- Inside a rocket's interstage skirt, eight truss feet stand on a flat frame. This piece leads half of one foot's load down into the skirt. A partner on the foot's other side takes the rest.
- Heights from the lower ring's top face: ring at 0, frame's underside at 800 mm.
- The skirt's skin leans outward 26° from the vertical as it rises. The piece stands square to the skin, along its inner face.
- At frame level the foot's centre is 220 mm inboard of the skin, and 54 mm to one side of the piece's middle plane. Along that plane the frame ends 45 mm inboard of the foot's centre.
- A lock hangs under the foot: flange 80 mm across, body 48 mm across and 145 mm deep.
- The ring offers about 85 mm of landing inboard of the skin.
- Load: 24 kN down, from 4 g along with 1 g across.
- Eight a year, four of each hand.

The load comes down 220 mm inboard of the skin, so the piece is a bracket as much as a post. I make it a flat plate, laser-cut from 12 mm 5052, which welds well to skin, ring and frame.

It follows the skin for the full height, 889 mm along the slope. The skin leans in under the load: at the root's middle, 400 mm down, it has come 195 mm closer, which leaves a lever of 25 mm. That long root takes the 24 kN × 25 mm = 0.6 kN m with only 0.4 MPa, and the push against the skin, 24 kN × sin 26° = 10.5 kN, with 1.0 MPa. At the top it is 262 mm deep, square to the skin. Along the level frame that makes 291 mm, so the plate runs 71 mm past the foot's centre. The frame ends 26 mm short of the plate's tip, so 265 mm are welded to it and the tip bears nothing. It tapers to 30 mm at the ring, where only the downward load is left.

With 12 mm of thickness its face stays 48 mm from the foot's centre, which clears the 40 mm radius of the lock's flange. A flat plate can be turned over, so one outline serves both hands.

The part in OpenSCAD (millimetres):

```openscad
// Node gusset. It carries a truss foot from the frame down the skin to the ring: x runs up the skirt, y out of it.
// The origin is on the skin's outer face, 3.5 mm above the ring's top face, which lies at SKIRT_Z.

$fn = 96;

SKIRT_Z = -3288;
SKIRT_H = 800;
SKIRT_LEAN = 26;
SKIRT_T = 6;
SKIRT_BEND = 1750;
GUSSET_TURN = 5.5;  // a pair straddles each truss foot
GUSSET_NOSE = 262;
GUSSET_FOOT = 30;
FRAME_Z = SKIRT_Z + SKIRT_H;
GUSSET_T = 12;

// Height of the origin, and the rise of each axis, of a frame turned round the skirt's curve
origin_z = SKIRT_Z + SKIRT_BEND * sin(SKIRT_LEAN) * (1 - cos(GUSSET_TURN));
x_rise = sin(SKIRT_LEAN) * sin(GUSSET_TURN);
y_rise = cos(SKIRT_LEAN);
z_rise = -sin(SKIRT_LEAN) * cos(GUSSET_TURN);

// How far up the skirt a member this far off the skin, and half so wide, meets the level z: side is 1 from above, -1 from below.
function slope_to(z, off, half, side) =
    round(100 * (z - origin_z - off * z_rise + side * (abs(x_rise) * half + 0.03)) / y_rise) / 100;

function low(y) = [slope_to(SKIRT_Z, y, GUSSET_T / 2, 1), y];
function top(y) = [slope_to(FRAME_Z, y, GUSSET_T / 2, -1), y];

// Flat stock from z = 0
module plate(points, t) {
    linear_extrude(t)
        polygon(points);
}

back = -SKIRT_T - 0.03;

plate([low(back), top(back), top(back - GUSSET_NOSE), low(back - GUSSET_FOOT)], GUSSET_T);
```
